- Sits at each end of a servo motor's rotor, where metal is drilled away to balance it; it also keeps the magnets from creeping endways.
- Shaft seat: 55.08 mm, steel. The disc must stay tight without a key.
- It lies against a steel core 94 mm across, which carries magnets 5 mm thick, 104 mm over all.
- The stator's bore around the rotor is 107 mm.
- Speed is up to 3,000 rpm and temperature up to about 130 °C.
- Two per motor, 1,200 a year.

Ordinary steel across the magnets' ends would short part of their flux, so the disc is stainless 303, which is practically non-magnetic and turns well.

At 102 mm outside it covers 4 of the magnets' 5 mm, enough to stop them endways, yet stays inside their 104 mm and clears the stator by 2.5 mm all round. The large diameter also puts the drilled holes far out, where each gram counts most. The 5 mm thickness gives the drill some depth without lengthening the rotor much.

Stainless grows more than the shaft when warm: 55 x 110 K x 5.5e-6 is 0.033 mm. The 55 mm bore starts 0.08 mm tight, so about 0.047 mm of grip remains at 130 °C. The disc is heated to go on. Edges are chamfered by 0.5 mm, and both ends of the rotor take the same piece.

The part in FreeCAD (millimetres):

```python
"""Balance disc."""

import FreeCAD as App
import Part
from FreeCAD import Vector

CORE_BORE = 55
DISC_D = 102
DISC_THICK = 5


def ring_profile(bore, outside, start, end, edge=0.5):
    """The half section of a ring in the XZ plane, with its corners chamfered."""
    r, R = bore / 2, outside / 2
    points = [
        (r, start + edge),
        (r + edge, start),
        (R - edge, start),
        (R, start + edge),
        (R, end - edge),
        (R - edge, end),
        (r + edge, end),
        (r, end - edge),
    ]
    points.append(points[0])
    return Part.Face(Part.makePolygon([Vector(x, 0, z) for x, z in points]))


BALANCE_DISC = ring_profile(CORE_BORE, DISC_D, 0, DISC_THICK)

result = BALANCE_DISC.revolve(Vector(0, 0, 0), Vector(0, 0, 1), 360)
Part.show(result)
```
